Turning this wheel by finger and thumb sets the grind of a coffee mill, because the shaft, threaded M10 x 1.25, hangs from it. Zero is the top of a thrust washer, 14 mm bore and 18 mm outside, on which the wheel slides at every turn. The neck below the washer has a recess 14 mm wide with its floor at -5 mm. A 16 mm washer on the shaft stands at +7 mm in the usual setting. From there the shaft must sink 3 mm before that washer stops on the wheel, and total travel is 3.75 mm in ten steps or more. A leaf spring that turns with the shaft holds each step. It presses inward to a radius of 10.8 mm and is up to 4.1 mm wide at the wheel. The thrust reaches 110 N, and drag puts about 10 N sideways on the spring. Dry, dusty; 10,000 a year.

Five notches in the rim settle the steps: a fifth of the 1.25 mm pitch is 0.25 mm, so 3.75 mm of travel gives fifteen. Three notches would give only nine. Each notch is 4.4 mm wide, for a spring of up to 4.1 mm, with its floor at radius 10.8 mm.

The wheel is 26 mm across, which leaves a rim to grip and notches 2.2 mm deep. It is 4 mm thick, so the shaft's washer meets it after exactly 3 mm. Four millimetres is a short thread for a part that should not wobble, so a hub 13.4 mm across reaches 4.5 mm down through the thrust washer and makes it 8.5 mm. The hub clears the recess by 0.3 mm a side and 0.5 mm at its end.

Pressing and sintering in steel forms rim, notches and hub in one stroke, as nothing is undercut. The thread is tapped afterwards, and the wheel is tumbled and blackened.

CAD program (CadQuery, mm):

```python
"""Adjusting wheel."""

import cadquery as cq

SHAFT_D = 10
WHEEL_D, WHEEL_T = 26, 4
WHEEL_HUB_D, WHEEL_HUB_H = 13.4, 4.5            # it lengthens the wheel's thread down into the neck
NOTCHES, NOTCH_W, NOTCH_R = 5, 4.4, 10.8


def wheel_blank():
    wheel = (
        cq.Workplane("XY")
        .circle(WHEEL_D / 2)
        .extrude(WHEEL_T)
        .polarArray(NOTCH_R + WHEEL_D / 2, 0, 360, NOTCHES)
        .rect(WHEEL_D, NOTCH_W)
        .cutBlind(WHEEL_T)
        .edges("|Z")
        .fillet(0.4)
    )
    hub = cq.Workplane("XY").circle(WHEEL_HUB_D / 2).extrude(-WHEEL_HUB_H)
    return (
        wheel.union(hub)
        .edges(cq.selectors.NearestToPointSelector((0, 0, 0)))
        .fillet(0.3)
    )


result = wheel_blank().faces(">Z").workplane(origin=(0, 0, 0)).hole(SHAFT_D)
```
